Two inductive sensors watch a dog that turns on the front end of a gearbox shaft: one counts stations, the other confirms the position. Design their holder.

Origin: the shaft's axis on the gearbox's front face; x right, z up, depth forward.

- Sensors: M12 x 66 mm, upright over the shaft at x 0, depths 19 and 40. Their faces look down on the dog with a gap of 0.9 mm, which must be adjustable.
- Dog: 57 mm in radius; its bars begin at depth 12.
- Gearbox: M6 threads at x ±36, z 36. A round boss of Ø80 stands 3 mm proud about the axis.
- Motor neck: upright, at x 73, its axis 26 mm behind the face. It widens from Ø60 at z 62 to Ø92 at z 76.
- Both leads need a first fixing point beside the sensors, for a post with an M4 stud.
- Load: only the sensors and their leads, with the motor's vibration.
- Coolant mist and chips. Yearly need: 300.

The screws enter an upright face and the sensors stand on a level one, so the bracket is an angle: 3.04 mm DC01, laser-cut, bent once and painted.

The foot has to fit between gearbox and dog. Sheet and M6 cap heads together take 9 mm of the 12 mm there. An arc of Ø82 is cut from its lower edge to clear the boss. Its upper right corner is cut off by 10 mm, as the motor's neck reaches x 41 at that height and would strike a full corner at x 45.

The shelf lies at z 77, 20 mm above the dog's path. That leaves room for a nut under it, and each sensor is set to its gap with one nut above and one below. The holes are 12.5 mm and 21 mm apart, so 17 mm nuts fit side by side.

The shelf is 52 mm wide, which keeps it clear of the neck. Only at its front end, beyond the neck, does an ear reach out to x 45. It carries the M4 thread for the leads' post.

The model, in CadQuery:

```python
"""Index sensor bracket.

The origin is on the shaft's axis, 66 mm behind the gearbox's front face; y points backward, so a depth d lies at y = -66 - d.
"""

from math import cos, radians, sin
import cadquery as cq


def polar(r, angle, centre=(0, 0)):
    return centre[0] + r * cos(radians(angle)), centre[1] + r * sin(radians(angle))


def bolt_circle(d, count, start=0, centre=(0, 0)):
    return [polar(d / 2, start + 360 * k / count, centre) for k in range(count)]


CLEARANCE = {3: 3.4, 4: 4.5, 5: 5.5, 6: 6.6, 8: 9, 10: 11, 12: 13.5, 16: 17.5}
SHEET = 3.04
GEARBOX_Y = -66
GEARBOX_FACE_HOLES = bolt_circle(102, 4, 45)
INDEX_SENSORS_Y = (-85, -106)
INDEX_SHELF_Z = 77
INDEX_BRACKET_FOOT_Z = 24
INDEX_BRACKET_END_Y = INDEX_SENSORS_Y[1] - 12
INDEX_BRACKET_HALF = 45
INDEX_BRACKET_BITE = 82
SENSOR_HOLE = 12.5
INDEX_SHELF_HALF, INDEX_BRACKET_SHOULDER = 26, 72
INDEX_BRACKET_CORNER = 10  # cut off beside the motor's neck
INDEX_BRACKET_EAR, INDEX_CLIP_POST = ((0, 45), (INDEX_BRACKET_END_Y, -102)), (37, -111)  # x, y: the shelf carries the first clip of the sensors' leads
CLIP_TAP = (4, 9)


def folded():
    """The bent sheet, with an inside radius of one thickness."""
    top = INDEX_SHELF_Z + SHEET
    front = GEARBOX_Y - SHEET
    return (
        cq.Workplane("YZ", origin=(-INDEX_SHELF_HALF, 0, 0))
        .polyline([
            (GEARBOX_Y, INDEX_BRACKET_FOOT_Z),
            (GEARBOX_Y, top),
            (INDEX_BRACKET_END_Y, top),
            (INDEX_BRACKET_END_Y, INDEX_SHELF_Z),
            (front, INDEX_SHELF_Z),
            (front, INDEX_BRACKET_FOOT_Z),
        ])
        .close()
        .extrude(2 * INDEX_SHELF_HALF)
        .edges("|X and >Y and >Z")
        .fillet(2 * SHEET)
        .edges(cq.selectors.NearestToPointSelector((0, front, INDEX_SHELF_Z)))
        .fillet(SHEET)
    )


def index_bracket_foot():
    half, foot, top, corner = INDEX_BRACKET_HALF, INDEX_BRACKET_FOOT_Z, INDEX_BRACKET_SHOULDER, INDEX_BRACKET_CORNER
    return [(-half, foot), (half, foot), (half, top - corner), (half - corner, top), (-half, top)]


def make_index_sensor_bracket():
    elevation = cq.Workplane("XZ", origin=(0, GEARBOX_Y, 0))
    shelf = cq.Workplane("XY", origin=(0, 0, INDEX_SHELF_Z))

    foot = elevation.polyline(index_bracket_foot()).close().extrude(SHEET)
    ear_x, ear_y = INDEX_BRACKET_EAR
    ear = (
        shelf.center(sum(ear_x) / 2, sum(ear_y) / 2)
        .rect(ear_x[1] - ear_x[0], ear_y[1] - ear_y[0])
        .extrude(SHEET)
    )

    shelf_holes = (
        shelf.pushPoints([(0, y) for y in INDEX_SENSORS_Y])
        .circle(SENSOR_HOLE / 2)
        .extrude(SHEET)
    )
    clip_hole = shelf.pushPoints([INDEX_CLIP_POST]).circle(CLIP_TAP[0] / 2).extrude(SHEET)
    bite = elevation.circle(INDEX_BRACKET_BITE / 2).extrude(SHEET)
    face_holes = (
        elevation.pushPoints(GEARBOX_FACE_HOLES[:2])
        .circle(CLEARANCE[6] / 2)
        .extrude(SHEET)
    )

    return (
        foot.union(folded())
        .union(ear)
        .cut(clip_hole)
        .cut(bite)
        .cut(face_holes)
        .cut(shelf_holes)
    )


result = make_index_sensor_bracket()
```
